A cable junction box and an air coupler hang beside a robot's elbow and need a support from the elbow housing. Datum: x runs outward from the housing's side face, y up, z forward.

- Housing: two M8 threads in its side face, at y -40, z 43 and y -20, z 81.
- Box: 170 x 76 mm, its back in the plane z = 10, over x 200 to 370 and y -48 to 28. Two M5 screws enter its back at x 215 and 355, y -33. Cables leave the back everywhere above y = -16.
- Coupler: its back also at z = 10, held by two M4 screws from the front at x 84, y -36 and -14.
- Load: 100 N at x = 285, with the pull of the lines; the arm shakes it constantly.
- One for each robot, 300 a year.

Constant shaking makes stiffness the aim. Under 100 N along z, a 62 mm wide shelf 10 mm thick sags about 0.65 mm at the box; at 5 mm thickness it would sag eight times as much. The stress at the foot is low, 28 MPa, so mild steel S235 will do.

One bend makes the part. The foot, 62 x 100 mm, lies on the housing's side and takes the two M8 screws in 9 mm holes. The shelf runs 370 mm outward with its front face at z = 10. The bend has an inside radius of 12 mm, tighter than the usual 16 mm for 10 mm plate, so the first bends must be checked for cracks.

Behind the box the shelf's upper edge drops to y = -18, just under the lowest cable outlet. Its outer end is a strip 30 mm wide, with the far M5 hole on its middle. The coupler's two holes are tapped M4, so its screws need no nuts. The outline is laser-cut, and the holes are drilled in a jig.

The model, in CadQuery:

```python
"""Box bracket."""

import cadquery as cq

METRIC_CLEAR = {5: 5.5, 8: 9}  # clearance holes

BOX_BRACKET_T = 10
BOX_BRACKET_R = 12
BOX_BRACKET = [(0, 0), (150, 0), (190, -18), (370, -18), (370, -48), (255, -48), (255, -82), (150, -82), (70, -100), (24, -62), (0, -62)]
COUPLER_AT, COUPLER_SCREWS = (84, 0), [(0, -36), (0, -14)]
BOX_BRACKET_FOOT, BOX_BRACKET_SCREWS = (100, 62), [(43, -40), (81, -20)]
ELBOW_BOX_AT = (285, -10)
ELBOW_BOX_SCREWS = [(-70, -23), (70, -23)]

t = BOX_BRACKET_T
bend = BOX_BRACKET_R + t  # outer radius
height = BOX_BRACKET_FOOT[0]

# The bent sheet, seen from its edge
strip = (
    cq.Workplane("XZ")
    .moveTo(0, height)
    .lineTo(0, bend)
    .tangentArcPoint((bend, 0), relative=False)
    .lineTo(400, 0)
    .lineTo(400, t)
    .lineTo(bend, t)
    .tangentArcPoint((t, bend), relative=False)
    .lineTo(t, height)
    .close()
    .extrude(120, both=True)
)
outline = cq.Workplane("XY").polyline(BOX_BRACKET).close().extrude(height)

foot_holes = (
    cq.Workplane("YZ")
    .pushPoints([(y, z) for z, y in BOX_BRACKET_SCREWS])
    .circle(METRIC_CLEAR[8] / 2)
    .extrude(t)
)
elbow_box_holes = (
    cq.Workplane("XY", origin=(*ELBOW_BOX_AT, 0))
    .pushPoints(ELBOW_BOX_SCREWS)
    .circle(METRIC_CLEAR[5] / 2)
    .extrude(t)
)
coupler_holes = (
    cq.Workplane("XY", origin=(*COUPLER_AT, 0))
    .pushPoints(COUPLER_SCREWS)
    .circle(4 / 2)
    .extrude(t)
)

result = (
    strip.intersect(outline)
    .cut(foot_holes)
    .cut(elbow_box_holes)
    .cut(coupler_holes)
)
```
